The two halves of a drone's fuselage meet edge to edge on the centre plane. Along the front of the keel something has to join them from inside, and set two plywood bulkheads at their right distance.

Datum: centre plane at floor level, x forward. The joint to cover runs from x = 112 to about 380. The keel's inner face is at z = 98.4 at x = 120, 103.4 at x = 320 and 108.5 at x = 376, and rises 0.03 per mm to each side. The bulkheads are 3 thick, with rear faces at x = 112 and 323. Each has a notch 25 wide over the keel, whose edge is 4 inside the outer skin; the skin is 1.4 thick.

In a drifting landing the packs push a bulkhead fore or aft with 27 N. Quantity: 120 a year.

The strip follows a keel that curves lengthwise and slopes both ways from the seam. Flat stock would leave an uneven bond line, so it is sintered in PA12, lying flat, with the bulkheads' seats in one piece with it.

It is 264 long, 24 wide and 1.2 thick, so each shell laps 12 on it, over 0.16 of adhesive.

At each bulkhead a cleat 12 wide rises from the strip. The one at x = 323 stands in a slot 3.2 wide between two cheeks 2.4 thick, which rise about 3 above its seat. The one at x = 112 stands on the strip's very end and has a cheek only ahead of it. Both frames are thus spaced without a jig, but nothing keeps the one at x = 112 from creeping aft: it must be taped forward against its cheek while the glue sets. The cheeks also add bond area against the 27 N.

CAD program (CadQuery, mm):

```python
"""Front keel strip."""

import math
import cadquery as cq

GLUE = 0.16
FIT = 0.1
SHELL = 1.4
PLY = 3
NOSE_X = 463
TAIL_X = -809
HULL = [(NOSE_X, 4, 153, 145, 2, 2), (453, 28, 174, 130, 2.1, 2.2), (430, 52, 199, 118, 2.1, 2.4), (390, 71, 223, 109, 2.1, 2.6),
        (320, 88, 248, 102, 2.2, 2.8), (230, 99, 266, 99, 2.2, 2.8), (120, 104, 276, 97, 2.2, 2.8), (0, 103, 277, 96, 2.2, 2.8),
        (-120, 97, 275, 100, 2.2, 2.8), (-240, 85, 271, 111, 2.2, 2.7), (-380, 66, 265, 135, 2.2, 2.5), (-520, 46, 259, 162, 2.2, 2.3),
        (-660, 32, 252, 185, 2.1, 2.1), (TAIL_X, 24, 246, 198, 2, 2)]
DRAFT = 0.03  # spine and keel fall away from the mould's parting by this slope
NOSE_FRAME_X = 323
FRONT_FRAME_X = 112
FRONT_KEEL = (376, FRONT_FRAME_X)
STRIP_HALF = 12
STRIP_SEAT = 4


def between(rows, at):
    """The row at a place, on a smooth curve through the given rows that never overshoots them."""
    steps = [b[0] - a[0] for a, b in zip(rows, rows[1:])]
    rates = [[(v - u) / h for u, v in zip(a, b)] for a, b, h in zip(rows, rows[1:], steps)]
    slopes = [rates[0], *([2 * p * q / (p + q) if p * q > 0 else 0 for p, q in zip(a, b)] for a, b in zip(rates, rates[1:])), rates[-1]]
    k = min(max(sum(r[0] <= at for r in rows) - 1, 0), len(steps) - 1)
    t, h = (at - rows[k][0]) / steps[k], steps[k]
    return [(1 + 2 * t) * (1 - t) ** 2 * a + t * (1 - t) ** 2 * h * p + t * t * (3 - 2 * t) * b + t * t * (t - 1) * h * q
            for a, b, p, q in zip(rows[k], rows[k + 1], slopes[k], slopes[k + 1])][1:]


def hull_row(x, inset=0.0):
    """Half width, top, bottom and fullness of the fuselage at x, a depth under its skin."""
    rows = [(math.sqrt(NOSE_X + 0.2 - r[0]), *r[1:]) for r in HULL]
    here, behind = (between(rows, math.sqrt(NOSE_X + 0.2 - v)) for v in (x, x - 0.01))
    return [here[i] + way * inset * math.hypot(1, (behind[i] - here[i]) * 100) for i, way in enumerate((-1, -1, 1))] + here[3:]


def hull_z(x, y, inset=0.0, side=1):
    half, top, bottom, above, below = hull_row(x, inset)
    power = above if side > 0 else below
    return (top + bottom) / 2 + side * ((top - bottom) / 2 - DRAFT * abs(y)) * (1 - abs(y / half) ** power) ** (1 / power)


def lining(x0, x1, outer, inner, half, side=1):
    """A band along the fuselage's back (1) or belly (-1), between two depths under the skin and out to a half width."""
    def edge(x, depth):
        reach = half * hull_row(x, depth)[0] / hull_row(x, outer)[0]
        points = [cq.Vector(x, y, hull_z(x, y, depth, side))
                  for y in (reach * math.sin(k * math.pi / 40) / math.sin(0.3 * math.pi) for k in range(-12, 13))]
        return cq.Edge.makeSpline(points, parameters=list(range(25)))
    steps = max(3, round((x0 - x1) / 30))
    pairs = [(edge(x, outer), edge(x, inner)) for x in (x0 + (x1 - x0) * k / steps for k in range(steps + 1))]
    return cq.Solid.makeLoft([
        cq.Wire.assembleEdges([a, cq.Edge.makeLine(a.endPoint(), b.endPoint()), b, cq.Edge.makeLine(b.startPoint(), a.startPoint())])
        for a, b in pairs
    ])


def strip_seat_z(x, side):
    """The height at which a bulkhead's notch lies on the spine's (1) or the keel's (-1) strip."""
    return hull_z(x + PLY / 2, 0, STRIP_SEAT, side)


ends = FRONT_KEEL
side = -1
frames = (NOSE_FRAME_X, FRONT_FRAME_X)

strip = cq.Workplane(obj=lining(*ends, SHELL + GLUE, SHELL + GLUE + 1.2, STRIP_HALF, side))
for x in frames:
    pad = lining(min(x + PLY + 2.5, ends[0]), max(x - 2.5, ends[1]), SHELL + 1, STRIP_SEAT + 3, STRIP_HALF / 2, side)
    seat = strip_seat_z(x, side) + side * FIT
    notch = cq.Workplane(origin=(x - FIT, -STRIP_HALF, seat)).box(PLY + 2 * FIT, 2 * STRIP_HALF, 10, centered=False)
    strip = strip.union(pad).cut(notch)

result = strip
```
